Terminal of a board-mounted transformer: it joins a winding's end to the circuit board and holds the transformer down. 700,000 a year.

Measured from the face of the plastic boss that it is pushed into:

- Inward: a moulded hole 5.0 mm deep. The last 2.9 mm is straight, 1.07 ±0.03 mm; above that it widens to 1.15, with a 1.4 mm mouth.
- Outward: up to 3.0 mm is taken by copper wire wound round the pin and dip-soldered.
- The board's near side is 4.2 mm out. It is 1.6 mm thick with 1.6 mm holes, and at least 2 mm must show beyond it.
- A pull of 20 N along the axis must not draw it out.
- The boss is brittle and must not crack.

A plain round pin would need a tight fit along its whole length, which a brittle boss may not survive. So the pin is 1.0 mm phosphor bronze wire, loose in the hole, with a straight knurl of 1.15 over 2.7 mm at its inner end. Only the crests bite, by 0.08 mm on the diameter at the nominal hole. I estimate that this holds about 30 N, which a pull test has to confirm. In the widest hole, 1.10, the crests bite by only 0.05, and the estimate falls in proportion to about 19 N: 1 N short of the pull. So I ask the boss's designer to bring the hole's upper limit down by 0.02, which makes it 1.04 to 1.08. At 1.08 the bite is 0.07 and the hold about 26 N, and that is the hole to pull-test; the tightest hole, and with it the strain on the boss, stays as it is. The pin needs no change for it.

It is 13.8 mm long: 5.0 in the boss and 8.8 out, which leaves 3.0 beyond the board. The 1.6 board hole gives 0.6 of play for seven pins to enter together.

At this number it is cropped from wire and pointed on a header. Both ends get the same 0.2 mm point, one to find the boss and one to find the board. Tin plating takes the solder.

The model, in build123d:

```python
"""Pin. The knurl is drawn as a plain band over its crests."""

from build123d import *

PIN_D = 1.0
PIN_OUT = 8.8
PIN_POINT = 0.2
PIN_IN = 5.0
PIN_GRIP = 2.9
KNURL_D = 1.15  # straight, pitch 0.3; over the crests, which alone bite into the phenolic
knurled = True

with BuildPart() as pin:
    with BuildSketch(Plane.XY.offset(-PIN_IN)):
        Circle(PIN_D / 2)
    extrude(amount=PIN_IN + PIN_OUT)
    chamfer(pin.edges().filter_by(GeomType.CIRCLE), PIN_POINT)
    if knurled:
        with BuildSketch(Plane.XY.offset(PIN_POINT - PIN_IN)):
            Circle(KNURL_D / 2)
        extrude(amount=PIN_GRIP - PIN_POINT)

result = pin.part
```
